The tip of a swinging plastic arm on a cleaning robot rubs along skirting boards and furniture. This part keeps it from marking them, and the arm from wearing. 200,000 a year.

Measured from the axis of the arm's round tip; angles from the arm's length, pointing outward, anticlockwise from above; mm.

- The tip is round, with a radius of 11.7 at its upper edge, tapering inward by 0.6 degrees toward the bottom. Its side is 8.6 high.
- Walls can touch it anywhere from -60 to 80 degrees.
- A cover's edge, of the same radius, begins directly above the side and must stay removable. A rotating brush runs below.
- The arm is nylon. Pushed sideways at its tip, it yields at about 11 N; pushed along its length, toward its pivot, it does not yield.
- Indoor use, damp floors and detergent.

Rubbing on paint calls for something softer than the nylon arm that still wears slowly. I choose TPU, injection moulded and parted at half its height, and glued to the arm.

It is a plain curved strip, 1 mm thick and 5.4 mm high. The inner radius is 11.65 mm, which is what the tapered tip measures near the middle of its side, so the strip lies close without being stretched.

It runs from -70 to 83 degrees, a little past the range in which walls can touch, so its ends do not take the first contact.

On the 8.6 mm side it leaves 1.6 mm free above and below. The cover can come off without disturbing it, and it stays away from the brush. As the arm yields sideways at 11 N, the strip needs no thickness to absorb blows from there, only to wear. A blow along the arm's length goes straight to its pivot; 1 mm of TPU softens it little, so the arm and its pivot must bear it.

CAD program (FreeCAD, mm):

```python
"""Nose band. The rubbing band round the arm's nose, which is its round tip.
The origin lies on the tip's axis at floor level, x points outward along the arm and z up; the tip's side runs from z = 21 to 29.6."""

import math
import FreeCAD as App
import Part
from FreeCAD import Vector

CASE = 1.4  # wall of the hollow arm, whose tip has an inside radius of 10.3


def polar(r, angle, z=0):
    return Vector(r * math.cos(math.radians(angle)), r * math.sin(math.radians(angle)), z)


def sector(r0, r1, a0, a1, z=0):
    mid = (a0 + a1) / 2
    return Part.Face(Part.Wire([
        Part.Arc(polar(r1, a0, z), polar(r1, mid, z), polar(r1, a1, z)).toShape(),
        Part.LineSegment(polar(r1, a1, z), polar(r0, a1, z)).toShape(),
        Part.Arc(polar(r0, a1, z), polar(r0, mid, z), polar(r0, a0, z)).toShape(),
        Part.LineSegment(polar(r0, a0, z), polar(r1, a0, z)).toShape(),
    ]))


BAND_Z = (22.6, 28)

r = 10.3 + CASE - 0.05
# the band has no draft, as each half of its mould is only 2.7 deep
band = sector(r, r + 1, -70, 83, BAND_Z[0]).extrude(Vector(0, 0, BAND_Z[1] - BAND_Z[0]))

result = band
Part.show(result)
```
